Under the tilting cradle of a welding positioner hangs the motor that turns its table. It needs protection from spatter and knocks. Positions count from the point where the tilt axis (x) crosses the table's axis (z, upward).

- Motor: 90 mm square, hanging down to z = -142. Its plugs leave on the +x side, from x = 53, and their cables need room to bend.
- A welding cable's lug at x = 120, y = 56, just below the tilt axis, is to be covered too.
- Cradle: flat side faces at y = ±86, down to z = -36. Each has two M5 threads at x = 0 and 46, z = -12. Between them the underside is open from x = -84 to 174, y = ±76, and the cables come in at its +x end. From x = 172 on, a round boss on the tilt axis hangs down to z = -52.
- The cradle tilts 135 degrees each way; the frame allows a radius of 230 mm round the tilt axis.
- The hood comes off for work on the motor.
- 300 a year.

A deep pan, folded from one blank of 1.5 mm DC01, covers motor, plugs and lug. Its floor lies at z = -188, which leaves about 45 mm under the motor for cables. In x its ends stand at -91 and 133, further out on the side where the plugs and the lug are.

The long sides rise to z = -4 and lap the cradle's faces, where two M5 screws a side hold them. Four screws thus free the whole hood. The ends stop at z = -38, 2 mm below the level of the cradle's edge. At x = -91 this closes the pan. At x = 133 it would not: the cradle is open as far as x = 174, and a plain end would leave a gap of 41 x 152 mm, through which spatter could reach the cables and the lug. The top of this end therefore has a lip, folded outward at z = -38 and reaching to x = 170, just short of the boss. A slit of 4 mm at most is left, as room for the rough casting.

Sides this deep would strike the press brake's ram if they went up in one bend. Each long side rises in two bends of 45 degrees, with a narrow facet between them. The facets also cut the bottom corners, which swing on a radius of less than 208 mm and so stay inside the 230 allowed.

CAD program (CadQuery, mm):

```python
"""Table motor hood."""

import math
import cadquery as cq

CLEARANCE = {3: 3.4, 4: 4.5, 5: 5.5, 6: 6.6, 8: 9, 10: 11, 12: 13.5, 16: 18}

COVER_T = 1.52
FACET = 7  # the hoods' deep sides go up in two half bends, to clear the brake's ram

CRADLE_HALF = 86
CRADLE_SKIRT = -36
SKIRT_BOLTS = [(0, -12), (46, -12)]
PAN_BOTTOM = -188
PAN_SIDE = -4 - PAN_BOTTOM - 2 * COVER_T
PAN_FLAT = CRADLE_HALF - COVER_T - FACET
PAN_END = PAN_SIDE + CRADLE_SKIRT + 2
PAN_LEFT = -88
PAN_RIGHT, LIP_END = 130, 170  # the lip covers the cradle's open underside beyond the pan, just short of the boss

# The inside radius of every bend is the thickness.
INSIDE, OUTSIDE = COVER_T, 2 * COVER_T
BEND = PAN_BOTTOM + OUTSIDE  # height of the lowest bends' centres
SIDE_TOP = BEND + PAN_SIDE
END_TOP = BEND + PAN_END


def trough(radius):
    """The faceted section along the pan, filled, with its bends at this radius."""
    half = PAN_FLAT + FACET
    k = radius * math.sqrt(0.5)
    return (
        cq.Workplane("YZ", origin=(PAN_LEFT, 0, 0))
        .moveTo(-PAN_FLAT, BEND - radius)
        .lineTo(PAN_FLAT, BEND - radius)
        .tangentArcPoint((PAN_FLAT + k, BEND - k), relative=False)
        .lineTo(half + k, BEND + FACET - k)
        .tangentArcPoint((half + radius, BEND + FACET), relative=False)
        .lineTo(half + radius, SIDE_TOP)
        .lineTo(-half - radius, SIDE_TOP)
        .lineTo(-half - radius, BEND + FACET)
        .tangentArcPoint((-half - k, BEND + FACET - k), relative=False)
        .lineTo(-PAN_FLAT - k, BEND - k)
        .tangentArcPoint((-PAN_FLAT, BEND - radius), relative=False)
        .close()
        .extrude(PAN_RIGHT - PAN_LEFT)
    )


# Bottom and faceted sides
sides = trough(OUTSIDE).cut(trough(INSIDE))

# Bottom, ends and lip
lip_x = PAN_RIGHT + OUTSIDE + INSIDE
lip_z = END_TOP - OUTSIDE
ends = (
    cq.Workplane("XZ")
    .moveTo(PAN_LEFT - OUTSIDE, END_TOP)
    .lineTo(PAN_LEFT - OUTSIDE, BEND)
    .tangentArcPoint((PAN_LEFT, PAN_BOTTOM), relative=False)
    .lineTo(PAN_RIGHT, PAN_BOTTOM)
    .tangentArcPoint((PAN_RIGHT + OUTSIDE, BEND), relative=False)
    .lineTo(PAN_RIGHT + OUTSIDE, lip_z)
    .tangentArcPoint((lip_x, lip_z + INSIDE), relative=False)
    .lineTo(LIP_END, lip_z + INSIDE)
    .lineTo(LIP_END, END_TOP)
    .lineTo(lip_x, END_TOP)
    .tangentArcPoint((PAN_RIGHT + INSIDE, lip_z), relative=False)
    .lineTo(PAN_RIGHT + INSIDE, BEND)
    .tangentArcPoint((PAN_RIGHT, PAN_BOTTOM + COVER_T), relative=False)
    .lineTo(PAN_LEFT, PAN_BOTTOM + COVER_T)
    .tangentArcPoint((PAN_LEFT - INSIDE, BEND), relative=False)
    .lineTo(PAN_LEFT - INSIDE, END_TOP)
    .close()
    .extrude(CRADLE_HALF + 10, both=True)
)

# The ends widen between the facets
between_facets = (
    cq.Workplane("YZ")
    .polyline([
        (-PAN_FLAT, PAN_BOTTOM - 5),
        (PAN_FLAT, PAN_BOTTOM - 5),
        (PAN_FLAT, BEND),
        (PAN_FLAT + FACET, BEND + FACET),
        (PAN_FLAT + FACET, END_TOP + 5),
        (-PAN_FLAT - FACET, END_TOP + 5),
        (-PAN_FLAT - FACET, BEND + FACET),
        (-PAN_FLAT, BEND),
    ])
    .close()
    .extrude(LIP_END + 10, both=True)
)

bolt_holes = (
    cq.Workplane("XZ")
    .pushPoints(SKIRT_BOLTS)
    .circle(CLEARANCE[5] / 2)
    .extrude(CRADLE_HALF + 10, both=True)
)

result = sides.union(ends.intersect(between_facets)).cut(bolt_holes)
```
